Under the sheet-steel floor of a bed-top exerciser goes a soft, non-slip underside, which must not hide the fasteners. The floor is a half disc of 146 mm radius that runs on straight for 145.5 mm. From the half disc's centre, with x toward the straight end, M4 screw heads 7.6 mm wide and 2.2 mm high stand below the floor at (129, ±118) and (−65, ±98). Two more at (−85.5, ±19) may sit up to 3 mm either way along x. Drain holes of 6 mm lie at (127, ±36.5) and (−63, ±36.5). The load is about 160 N, spread over the whole area, on bed linen that is changed and disinfected. 2,500 are needed yearly.

Natural rubber grips linen, and at 160 N over about 72,700 mm² the pressure is only 2 kPa, so finely ribbed matting is enough. The shape is flat with many holes, which a steel-rule die cuts in one stroke. It is glued on.

The screw heads set the thickness. At 3 mm the rubber stands 0.8 mm proud of them, so no metal touches the bed. Each fixed head gets a 10 mm hole, 1.2 mm clear all round. The two movable heads get slots 10 mm wide and 16 mm long, which keep that clearance over their 3 mm shift. The drains also get 10 mm holes, so a slightly misplaced mat still leaves them open.

The outline stays inside the floor's edge, by 2 mm round the curve and 3 mm at the straight end, so that the rubber doesn't show or peel where the base is dragged.

The part in FreeCAD (millimetres):

```python
"""Nose mat. The half disc's centre lies at x = -657, y = 0. The mat rests on the bed at z = 0 and is glued under the floor at z = 3."""

import FreeCAD as App
import Part
from FreeCAD import Vector

FRAME_Y = 144
NOSE_X = -657
MAT_T = 3
NOSE_WALL_X = -508.5
NOSE_MAT_END = NOSE_WALL_X - 6
MAT_HOLE = 10
DRAINS = [(x, s * 36.5) for x in (-530, -720) for s in (-1, 1)]
NOSE_POSTS = [(x, s * y) for x, y in ((-528, 118), (-722, 98)) for s in (-1, 1)]
RAIL_START = -733
KEEPER_T = 2
PLATE_T = 15
PLATE_X = RAIL_START - KEEPER_T
PLATE_FEET = (-19, 19)
FOOT_FLOAT = 3  # the two movable screw heads may sit so far either way along x
FOOT_PLACES = [(PLATE_X - PLATE_T / 2, y) for y in PLATE_FEET]


def nose_plan(radius, end):
    lines = Part.makePolygon([
        Vector(NOSE_X, radius, 0),
        Vector(end, radius, 0),
        Vector(end, -radius, 0),
        Vector(NOSE_X, -radius, 0),
    ])
    arc = Part.Arc(Vector(NOSE_X, -radius, 0), Vector(NOSE_X - radius, 0, 0), Vector(NOSE_X, radius, 0))
    return Part.Face(Part.Wire(lines.Edges + [arc.toShape()]))


def pierced(sketch, *holes):
    """The sketch with round holes: each entry is (d, places)."""
    discs = []
    for d, places in holes:
        for x, y in places:
            circle = Part.Circle(Vector(x, y, 0), Vector(0, 0, 1), d / 2)
            discs.append(Part.Face(Part.Wire(circle.toShape())))
    return sketch.cut(discs)


def foot_slots(width):
    """Slots of that width round the two movable screw heads, long enough for their shift along x."""
    r = width / 2
    slots = []
    for x, y in FOOT_PLACES:
        x0, x1 = x - FOOT_FLOAT, x + FOOT_FLOAT
        slots.append(Part.Face(Part.Wire([
            Part.LineSegment(Vector(x0, y - r, 0), Vector(x1, y - r, 0)).toShape(),
            Part.Arc(Vector(x1, y - r, 0), Vector(x1 + r, y, 0), Vector(x1, y + r, 0)).toShape(),
            Part.LineSegment(Vector(x1, y + r, 0), Vector(x0, y + r, 0)).toShape(),
            Part.Arc(Vector(x0, y + r, 0), Vector(x0 - r, y, 0), Vector(x0, y - r, 0)).toShape(),
        ])))
    return slots


plan = pierced(nose_plan(FRAME_Y, NOSE_MAT_END), (MAT_HOLE, NOSE_POSTS + DRAINS))
mat = plan.extrude(Vector(0, 0, MAT_T))
mat = mat.cut([slot.extrude(Vector(0, 0, MAT_T)) for slot in foot_slots(MAT_HOLE)])

result = mat
Part.show(result)
```
